Two of these carry a pot of hot water, one at each end, so 60,000 are made a year. Each bears 177 N upward, has to stay comfortable to hold with the bath at 70 °C, and is fixed to an upright steel face of 107.5 mm radius by two M4 × 10 screws that come from inside at ±19° about the face's axis, square to it, through 1.7 mm of sheet. Above it the pot's rim overhangs that face by 10 mm, its underside 30 mm above the screws, and the whole may reach 70 mm out from the wall.

A hot wall and a bare hand call for a poor heat conductor that doesn't soften: phenolic, compression moulded with 1° of draft, but 0.6° in the nut pockets and none on the legs' backs, which must lie flat on the upright face.

Two legs, 15 mm wide, carry a 23 mm deep grip that reaches 45 mm out from the steel face. The opening is 60 mm wide and about 22 mm deep, room for three fingers. The legs start low and the grip rises outward; its inner edge lies about 12 mm further out than the pot's rim, to keep the hand off it. Edges along the legs and grip are rounded by 5 mm.

The load acts about 39 mm out from the screws, and the legs reach 10.5 mm above them, so each screw, splayed by 19°, pulls with 177 × 39 / 10.5 / 2 / cos 19° = 350 N. Threads in phenolic would crumble, so steel nuts sit behind a 4 mm web, in pockets that open downward and stop them turning. The screw holes splay by 19°, across the mould's pull, and are drilled afterwards.

CAD program (CadQuery, mm):

```python
"""Handle. x points out from the pot, and z up from the height of the screws.

The shell is the pot's steel wall. Its end, x = 0, lies 1.5 mm inside the seat, the raised face that the legs lie on.
"""

import math

import cadquery as cq

END_R = 106
DRAFT = 1
M4_HOLE = 4.5
NUT_W = 7
NUT_T = 3.2
SHELL_H = 125.5
SEAT_H = 1.5
HANDLE_REACH = 47
HANDLE_W = 90
GRIP_W = 24
LEG_W = 15
HANDLE_R = 5
HANDLE_TOP = [(-12, 10.5), (11, 10, 25), (36, 17.5, 40), (50, 18)]  # side view: out from the shell's end, up, radius
HANDLE_BOTTOM = [(-12, -10.5), (10, -10.5, 10), (18, -3, 10), (50, 7.5)]
LEG_ANGLE, LEG_WEB, LEG_HOLE_L = 19, 4, 10
SEAT_R = END_R + SEAT_H
LEGS = [
    cq.Location((-END_R, 0, 0)) * cq.Location((0, 0, 0), (0, 0, 1), a) for a in (-LEG_ANGLE, LEG_ANGLE)
]  # from the shell's axis, x along the screws, square to the shell
TILT = 1e-4  # degrees; a hair of tilt in the side view lets the fillets run around the grip as one blend


def side_view():
    line = HANDLE_TOP + HANDLE_BOTTOM[::-1]
    outline = cq.Workplane("XZ").moveTo(*line[0])
    for before, point, after in zip(line, line[1:], line[2:] + line[:1]):
        if len(point) == 2:
            outline = outline.lineTo(*point)
            continue
        corner, radius = cq.Vector(*point[:2]), point[2]
        back = (cq.Vector(*before[:2]) - corner).normalized()
        ahead = (cq.Vector(*after[:2]) - corner).normalized()
        half = back.getAngle(ahead) / 2
        reach = radius / math.tan(half)
        start, end = corner + back * reach, corner + ahead * reach
        middle = corner + (back + ahead).normalized() * (radius / math.sin(half) - radius)
        outline = outline.lineTo(start.x, start.y).threePointArc((middle.x, middle.y), (end.x, end.y))
    return outline.close().extrude(HANDLE_W, both=True).rotate((0, 0, 0), (0, 1, 0), TILT)


def drafted(wire, height, taper):
    end = wire.offset2D(-height * math.tan(math.radians(taper)), "intersection")[0]
    return cq.Workplane(obj=cq.Solid.makeLoft([wire, end.moved(cq.Location((0, 0, height)))]))


def nut_pocket():
    # up into a handle's leg; it keeps an ISO 4032 M4 nut from turning
    return (
        cq.Workplane("XY")
        .placeSketch(cq.Sketch().rect(NUT_T + 0.15, NUT_W + 0.15).vertices().fillet(0.5))
        .extrude(20, taper=-0.6 * DRAFT)
        .rotate((0, 0, 0), (1, 0, 0), 180)
        .translate((SEAT_R + LEG_WEB + NUT_T / 2 + 0.1, 0, 0.6 * NUT_W))
    )


def screw_hole():
    end = SEAT_R + LEG_HOLE_L
    return (
        cq.Workplane("XY")
        .polyline([
            (SEAT_R - 1, 0),
            (end + 0.3 * M4_HOLE, 0),
            (end, M4_HOLE / 2),
            (SEAT_R - 1, M4_HOLE / 2),
        ])
        .close()
        .revolve(360, (0, 0, 0), (1, 0, 0))
    )


drilled = True

base = cq.Workplane("XY", origin=(-20, 0, -12))
outside = base.slot2D(2 * (HANDLE_REACH + 20), HANDLE_W).val()
inside = cq.Face.makeFromWires(base.rect(2 * (HANDLE_REACH + 20 - GRIP_W), HANDLE_W - 2 * LEG_W).val())
inside = inside.fillet2D(20, inside.Vertices()).outerWire()
handle = drafted(outside, 32, DRAFT).cut(drafted(inside, 32, -DRAFT)).intersect(side_view())

crowns = handle.faces().filter(lambda f: abs(f.normalAt().z) > 0.5).vals()
flanks = (
    handle.faces()
    .filter(lambda f: abs(f.normalAt().z) <= 0.5 and f.Center().x > HANDLE_TOP[0][0] + 1)
    .vals()
)
flank_edges = [edge for face in flanks for edge in face.Edges()]
rims = [
    edge
    for face in crowns
    for edge in face.Edges()
    if any(edge.isSame(other) for other in flank_edges)
]
handle = handle.newObject(rims).fillet(HANDLE_R)

# the legs lie on the shell's seat
handle = handle.cut(
    cq.Workplane("XY", origin=(-END_R, 0, -SHELL_H / 2)).circle(SEAT_R).extrude(SHELL_H)
)
for leg in LEGS:
    handle = handle.cut(nut_pocket().val().moved(leg))
    if drilled:  # for the screws
        handle = handle.cut(screw_hole().val().moved(leg))

result = handle
```
